A hobby servo leans a robot's torso. A crank plate bolted behind it must turn true with its output shaft, but the holes in the servo's ears are too wide to locate the screws. This part has to centre them.

Datum: output axis, x along the case.
- Case: 40 x 20, middle at x -10.
- Ears: 54.5 long overall, 2.5 thick. Holes 4.4 mm, at x 14.75 and -34.75, y ±5, for M3 screws.
- On the ears' output side, where this part lies, a rib 1.4 wide and up to 2 high runs their full length along y 0.
- Axles of 6 mm pass at x 0, y ±22, and swing up to 11° either way about the output axis as the robot leans.
- Torque: 0.32 N m at stall.
- Quantity: 1,000 a year.

An M3 screw can wander 0.7 mm in a 4.4 mm hole. The case itself is the only accurate surface, so the part is a plate with a window that fits round it, 40.2 x 20.2 mm. With 0.1 mm of play there and 3.2 mm screw holes, each screw stays within about 0.2 mm of its place.

A laser cuts window and holes in one pass, so their positions agree. The material is 2.5 mm MDF. A slot 2 mm wide and 55.1 long clears the rib, and the plate lies flat on the ears.

Outside it is 62 x 27 mm with 12 mm corners. That leaves 3.4 mm beside the case, 3 mm between window and screw holes, and 5.5 mm to the axles, or 5.1 mm at the end of their swing. At stall the four screws share the torque at about 25 mm from their common centre, some 3 N each.

The part in build123d (millimetres):

```python
"""Servo frame. Fits round the lean servo's case, and so centres the crank plate's screws in the wide holes of its ears"""

from build123d import *

T = 2.5  # MDF sheet
FIT = 0.2  # the window over the servo's case
SEAT = 0.3  # round the rib, on each side
M3_HOLE = 3.2
SERVO_L, SERVO_W = 40, 20
SERVO_AXIS = 10  # output from the nearer end of the case
SERVO_MID = SERVO_AXIS - SERVO_L / 2
FLANGE_L = 54.5
FLANGE_PITCH = 49.5
FLANGE_ACROSS = 10
FLANGE_HOLES = [(SERVO_MID + a * FLANGE_PITCH / 2, b * FLANGE_ACROSS / 2) for a in (1, -1) for b in (1, -1)]
RIB_W = 1.4
FRAME_L, FRAME_W, FRAME_R = 62, 27, 12

with BuildPart() as plate:
    with BuildSketch():
        with Locations((SERVO_MID, 0)):
            RectangleRounded(FRAME_L, FRAME_W, FRAME_R)
            Rectangle(SERVO_L + FIT, SERVO_W + FIT, mode=Mode.SUBTRACT)
            Rectangle(FLANGE_L + 2 * SEAT, RIB_W + 2 * SEAT, mode=Mode.SUBTRACT)
        with Locations(*FLANGE_HOLES):
            Circle(M3_HOLE / 2, mode=Mode.SUBTRACT)
    extrude(amount=T)

result = plate.part
```
